Beside a sack conveyor we need a short upright that holds a side guide, and on one side a chain guard as well.

It stands against the outside of the conveyor's side channel, which is 80 mm high and touches it only with the edges of its two 5 mm flanges. Heights are from the channel's lower edge. The side guide's M10 stud crosses the upright at 305 and is clamped by a nut on each face, so the guide can be moved in and out. The chain guard's tab is 26 wide and held from outside by one M6 screw at 154, which is undone for service.

A crooked sack can lean on the guide with 250 N, all on one upright. The portal beside it is of 40 x 20 section, and the two should line up. Two per machine, 120 a year.

A 250 N push at 305 mm is a light load, so tube is enough. I take the portal's 40 x 20 section with a 3 mm wall, S235, sawn to 345, flat side against the channel and welded to the edges of both flanges. That leaves 40 mm above the stud.

The post bends about the channel's upper edge: 250 x 225 = 56 N m, or 33 MPa on the 1,685 mm³ that the tube's rounded corners leave.

Thin tube has two problems with screws. The M10 nuts would crush its walls together, and 3 mm is little thread for an M6 that is undone at every service. Both heights therefore get a 16 mm hole right through the 20 mm depth: the upper one for a welded sleeve that takes the nuts' clamping, the lower one for a welded boss with the M6 thread.

At the lower hole the tube is weakest. The moment there is 38 N m, and the stress is about 38 MPa even if the boss carries nothing. Both holes are drilled in one jig.

CAD program (CadQuery, mm):

```python
"""Fence post."""

import math
import cadquery as cq

CHANNEL_Z = 345
SLOPE = 7
SLOPE_END = (1205, 491)
TAB_DROP = 65
STAY_W = 40
STAY_D = 20
STAY_T = 3
STAY_XS = (605, 1135)
STAY_TOP = 690
SLEEVE_D = 16
FENCE_Z = 55
FENCE_H = 60


def sin(degrees):
    return math.sin(math.radians(degrees))


def cos(degrees):
    return math.cos(math.radians(degrees))


def box_section(w, h, wall, length):
    """Hollow section across x, w along y."""
    outer = cq.Workplane("YZ").rect(w, h).extrude(length).edges("|X").fillet(2 * wall)
    inner = cq.Workplane("YZ").rect(w - 2 * wall, h - 2 * wall).extrude(length).edges("|X").fillet(wall)
    return outer.cut(inner)


def slope_z(x, above=0):
    """Height above the floor, at x along the conveyor, of a line that lies above the axes of its sloping rollers."""
    return SLOPE_END[1] + ((SLOPE_END[0] - x) * sin(SLOPE) + above) / cos(SLOPE)


def stay(x, top):
    """An upright on the channel's flanges; x runs up from the channel's lower edge, and +z is its outer face."""
    return (
        box_section(STAY_W, STAY_D, STAY_T, top - CHANNEL_Z)
        .copyWorkplane(cq.Workplane("XY", origin=(0, 0, STAY_D / 2)))
        .pushPoints([(z - CHANNEL_Z, 0) for z in (slope_z(x, -TAB_DROP), slope_z(x, FENCE_Z + FENCE_H / 2))])
        .circle(SLEEVE_D / 2)
        .cutBlind(-STAY_D)
    )


result = stay(STAY_XS[0], STAY_TOP)
```
